This body holds the two lenses of a microscope eyepiece and drops into the draw tube. Measured from the tube's seating face, the seat is 23.3 mm in bore and 20 mm deep; above the face a recess 31.7 mm wide and 1.5 mm deep takes the head. The objective's image is aimed 10 mm below that face. On top goes a cap with a male M29.5 x 0.5 thread, 4 mm long, whose f 30 eye lens has its lower vertex level with the cap's seating face. From below, a ring with a male M21 x 0.5 thread, 4.1 mm long, holds an f 50 field lens: 20 mm across, 2 mm at the edge, bulging 1.4 mm downwards. The edge of the view must look sharp. 200 a year, lifted in and out by hand.

Lenses of 30 and 50 mm focal length want to stand about 40 mm apart, half their sum, to suppress colour fringes. That sets the length at 43.5 mm, with 40.9 mm between the curved faces.

The field lens shortens the last 13.4 mm of the light's path to 1 / (1/13.4 + 1/50) = 10.6 mm. With 1.2 mm added for the thickness of the glass, the image falls about 11.7 mm below the seat, and a lip with a 15 mm opening stands there, from 11.2 to 12.2 mm. Being near the eye lens's focus, its edge looks sharp. This also fixes the head at 17.5 mm high.

The barrel is turned from brass, nickel plated outside for handling and black inside against glare. It measures 23.2 mm, 0.1 mm under its seat, so it lifts out freely. The field lens rests against a shoulder 6 mm up the bore, and the 4.1 mm ring clamps it before closing on the barrel's end.

The model, in FreeCAD:

```python
"""Eyepiece barrel, upright; z = 0 is the top of its head, and the draw tube's seating face is at z = -17.5."""

import FreeCAD as App
import Part
from FreeCAD import Vector

SLIP = 0.1  # of what is pushed in by hand, or soldered
EYEPIECE_SEAT = 23.3
EYEPIECE_D, EYEPIECE_H = 31.5, 17.5  # the head of the eyepiece (Huygens, 6.7 x), which takes its image the standard 10 under its seat
BARREL_L, EYE_THREAD, CELL_THREAD, CELL_L, FIELD_STOP = 43.5, 29.5, 21, 4, 28.7


def spin(*corners):
    """A half section (radius, z), revolved."""
    points = [Vector(r, 0, z) for r, z in corners]
    face = Part.Face(Part.makePolygon(points + points[:1]))
    return face.revolve(Vector(0, 0, 0), Vector(0, 0, 1), 360)


outside, thread, bore, head, floor = (EYEPIECE_SEAT - SLIP) / 2, CELL_THREAD / 2, CELL_THREAD / 2 - 0.25, EYE_THREAD / 2 - 0.25, 1.5 - EYEPIECE_H
barrel = spin(
    (thread, -BARREL_L), (outside - 0.2, -BARREL_L), (outside, 0.2 - BARREL_L), (outside, -EYEPIECE_H), (EYEPIECE_D / 2, -EYEPIECE_H), (EYEPIECE_D / 2, 0),
    (EYE_THREAD / 2, 0), (EYE_THREAD / 2, -CELL_L - 1), (head, -CELL_L - 1), (head, floor), (bore, floor), (bore, -FIELD_STOP), (7.5, -FIELD_STOP), (7.5, -FIELD_STOP - 1),
    (9.5, -FIELD_STOP - 3), (9.5, CELL_L + 2 - BARREL_L), (bore, CELL_L + 2 - BARREL_L), (bore, CELL_L + 0.5 - BARREL_L), (thread, CELL_L + 0.5 - BARREL_L),
)

result = barrel
Part.show(result)
```
